The front trolley of an overhead pallet carrier has a nose that pushes a failed carrier ahead of it. This part fixes the nose's tube to the trolley's flat end face. The datum is the tube's axis.

- Tube: 120 mm wide, 60 mm high, 3 mm wall, welded on squarely.
- Trolley: two M8 threads, 80 mm to each side and 12 mm above the axis.
- Also on that face: two M12 screw heads, 18 mm wide and 12 mm high, 45 mm to each side at the same height. They stay in place.
- Load: a 2 kN push about 400 mm ahead, up to 15° sideways in curves.
- The nose must come off without opening the trolley.
- 120 a year.

The sideways part of the push is 0.52 kN. At 400 mm it makes 0.21 kN m, and the two M8 screws, 160 mm apart, hold it with 1.3 kN each. Between a screw and the tube's wall lie 20 mm of plate. At 8 mm thick and 76 mm high it bends with 26 N m, or 32 MPa, so mild steel is enough.

The plate is 190 x 76 mm. That leaves 8 mm above and below the tube for the weld, and room for the screw heads outside it. Two 20 mm holes let the M12 heads pass through into the tube, so the flange lies flat on the trolley and the nose comes off by its own two screws. The M8 holes are 9 mm.

Everything is flat, so one laser cut makes outline and holes. It is painted with the nose once welded.

The model, in CadQuery:

```python
"""Nose flange."""

import cadquery as cq

BRACKET_Z = 2285
BRACKET_H = 50
BRACKET_SCREW_X = 45
BRACKET_MID = BRACKET_Z + BRACKET_H / 2
NOSE_Z = 2298
NOSE_FLANGE = (190, 76, 8)
NOSE_SCREW_X = 80
CLEAR = {3: 3.4, 4: 4.5, 5: 5.5, 6: 6.6, 8: 9, 10: 11, 12: 13.5, 16: 17.5, 20: 21}
SOCKET_HEAD = {4: (7, 3), 5: (8.5, 4), 6: (10, 5), 8: (13, 6), 10: (16, 8), 12: (18, 10)}  # diameter, key
BOTH = (-1, 1)

t = NOSE_FLANGE[2]

plate = (
    cq.Workplane("XY")
    .box(*NOSE_FLANGE, centered=(True, True, False))
    .edges("|Z")
    .fillet(6)
)
plate = (
    plate.faces(">Z")
    .workplane(origin=(0, 0, t))
    .pushPoints([(s * NOSE_SCREW_X, BRACKET_MID - NOSE_Z) for s in BOTH])
    .hole(CLEAR[8], t)
)
plate = (
    plate.faces(">Z")
    .workplane(origin=(0, 0, t))
    .pushPoints([(s * BRACKET_SCREW_X, BRACKET_MID - NOSE_Z) for s in BOTH])
    .hole(SOCKET_HEAD[12][0] + 2, t)  # room for the trolley's screw heads
)

result = plate
```
